A 5 kg battery hangs in the side of a drone's body, held at both ends by guides. Please design the guide; one shape should serve all four places, 800 a year.

Datum is the body's centre, X toward this end of the pack, Y outward. The pack reaches X 95 and spans Y 122 to 222. Its end face has an upright groove, 9 mm wide, centred on Y 164, with its floor at X 90.5. The groove ends level with the upper plate's underside, and the pack must hang there. A sprung latch in the groove catches under the guide's lower end. A pack turned round, with its groove at Y 180, must not go in.

The guide stands between two plates, 48 mm apart, which have 4.2 mm holes at (122, 176) and (106, 165). The upper plate's outer edge is at Y 188. Along the pack's inner face, both plates end at Y 119. Expect 45 N down on each guide in a hard pull-up. It gets wet with spray.

The groove needs the same rib over the guide's full height, which makes this a profile: extruded 6063-T6, sawn to 48 mm, tapped and anodised.

The rib is 8 mm wide on Y 164 and reaches in to X 91, so it has 0.5 mm of play on each side and at the groove's floor. The pack hangs on the rib's top end, over 4 x 8 mm: 45 N gives 1.4 MPa. A reversed pack offers its groove at Y 180 and meets the rib with solid case. Its groove would find the rib only 16 mm further inward, and the plates stop the pack after 3 mm.

Behind the rib, a triangular body spreads out to the upper plate's edge and holds two M4 threads at each end, 14 mm deep. Two screws stop it turning. An 11 mm hollow takes out metal where no screw runs. The section is the same all along and both ends are alike, so turning the piece over gives the opposite hand.

CAD program (FreeCAD, mm):

```python
"""Battery guide."""

import FreeCAD as App
import Part
from FreeCAD import Vector

PITCH = {3: 0.5, 4: 0.7, 5: 0.8, 6: 1}
FRAME_GAP = 48
BAY_X = 100
FLANK_Y = 188
SPACER_THREAD = 14
GUIDE_RIB_Y, GUIDE_RIB_W, GUIDE_RIB_X = 164, 8, 91  # inboard of the pack's middle, so that a pack turned round meets the plates before its groove finds the rib
GUIDE_SECTION = ((112, GUIDE_RIB_Y - GUIDE_RIB_W / 2), (140, FLANK_Y), (BAY_X, FLANK_Y))
GUIDE_SCREW = (122, 176)
GUIDE_KEY_SCREW = (106, 165)
GUIDE_VOID = (111, 179, 11)


def tapped(at, along, d, thread):
    """A hole from its mouth. thread: the length tapped at d."""
    pitch = PITCH[d]
    core = Part.makeCylinder((d - pitch) / 2, thread + 3 * pitch, Vector(*at), Vector(*along))
    return core.fuse(Part.makeCylinder(d / 2, thread, Vector(*at), Vector(*along)))


def outline(points, z=0):
    """A closed outline."""
    corners = [Vector(x, y, z) for x, y in points]
    return Part.Face(Part.makePolygon(corners + corners[:1]))


GUIDE_HOLES = [tapped((*p, side * FRAME_GAP / 2), (0, 0, -side), 4, SPACER_THREAD) for side in (1, -1) for p in (GUIDE_SCREW, GUIDE_KEY_SCREW)]

rib = [(x, GUIDE_RIB_Y + side * GUIDE_RIB_W / 2) for x, side in ((BAY_X, 1), (GUIDE_RIB_X, 1), (GUIDE_RIB_X, -1))]
guide = outline([*GUIDE_SECTION, *rib], -FRAME_GAP / 2).extrude(Vector(0, 0, FRAME_GAP))
guide = guide.makeFillet(1, [e for e in guide.Edges if e.BoundBox.ZLength > FRAME_GAP / 2])

void = Part.makeCylinder(GUIDE_VOID[2] / 2, FRAME_GAP, Vector(*GUIDE_VOID[:2], -FRAME_GAP / 2))
guide = guide.cut([void, *GUIDE_HOLES])

result = guide
Part.show(result)
```
